On top of a servo motor, a plastic cable outlet is screwed over a window, and the joint between them has to keep out dust and splashes at up to 120 °C. Taking the line between the two screws as datum, the outlet's rim is 28 mm wide and reaches 12 mm forward and 9 mm back, with corners of 1.2 mm radius in front and 3.5 mm behind; the window in the aluminium is 12 x 10 mm with 3 mm corners, its centre 2 mm back. Round each screw, 11 mm from the middle, the outlet has a foot 5.2 mm across, which stops it 0.8 mm above the metal. Wires come up through the window and must not chafe on its edge. They leave in two sleeves, 5.4 mm across, through an opening 11 mm wide in the middle of the rim's front; the sleeves lie on the gasket, and soft sealant fills the rest of the opening once the outlet is screwed down. We need 1,500 a year.

The feet fix the gap at 0.8 mm, so under the rim a 1 mm sheet is squeezed by a fifth however hard the screws are tightened. In the front opening only the two sleeves press on the sheet, each along a narrow line; beside them it merely lies on the metal, and a splash could creep in beneath it. The sheet alone does not surely seal these 11 mm, so before it is laid, a thin bead of the same sealant, 15 mm long, goes on the metal under the middle of its front edge. The bead reaches 2 mm under the rim on either side of the opening, and the outlet is screwed down while it is still soft, so that the rim presses its ends flat. FKM stands 120 °C for years. A flat shape can be cut from sheet with a steel-rule die, which costs little at this volume.

The outline follows the outlet's rim. The opening is 0.4 mm smaller than the window on every side, so a soft lip covers the metal edge where the wires pass.

Each foot gets a notch 5.5 mm wide, open to the side. A closed hole would leave a strip of only about 0.25 mm at the edge, which would tear in cutting. Between notch and opening 2.65 mm of rubber remains; the narrowest strip, behind the opening, is 2.4 mm wide.

CAD program (build123d, mm):

```python
"""Outlet gasket."""

from build123d import *

SEAM_Y = 124
WINDOW_W, WINDOW_L, WINDOW_R, WINDOW_Z = 12, 10, 3, 26  # under the outlet block
WINDOW_Y = SEAM_Y + WINDOW_Z
BLOCK_W = 28
BLOCK_L = 21
BLOCK_Y = 136
BLOCK_FRONT_R = 1.2
BLOCK_REAR_R = 3.5
BLOCK_SCREW_X = 11
BLOCK_SCREW_Y = 148
GASKET_T = 1
GASKET_LIP = 0.4
FOOT_D = 5.2
FOOT_PLAY = 0.3


def block_outline(inset=0.0):
    """Seen from above; the origin lies between the two screws."""
    front = BLOCK_Y - BLOCK_SCREW_Y
    with BuildSketch() as outline:
        with Locations((0, front + BLOCK_L / 2)):
            Rectangle(BLOCK_W - 2 * inset, BLOCK_L - 2 * inset)
        fillet(outline.vertices().group_by(Axis.Y)[-1], BLOCK_REAR_R - inset)
        fillet(outline.vertices().group_by(Axis.Y)[0], max(BLOCK_FRONT_R - inset, 0.5))
    return outline.sketch


def gasket_face():
    with BuildSketch() as face:
        add(block_outline())
        with Locations((0, WINDOW_Y - BLOCK_SCREW_Y)):
            RectangleRounded(WINDOW_W - 2 * GASKET_LIP, WINDOW_L - 2 * GASKET_LIP, WINDOW_R - GASKET_LIP, mode=Mode.SUBTRACT)
        with GridLocations(2 * BLOCK_SCREW_X + FOOT_D, 0, 2, 1):
            SlotCenterToCenter(FOOT_D, FOOT_D + FOOT_PLAY, mode=Mode.SUBTRACT)
    return face.sketch


# It is laid on a thin bead of sealant, 15 long, under the middle of its front edge
with BuildPart() as gasket:
    extrude(gasket_face(), GASKET_T)

result = gasket.part
```
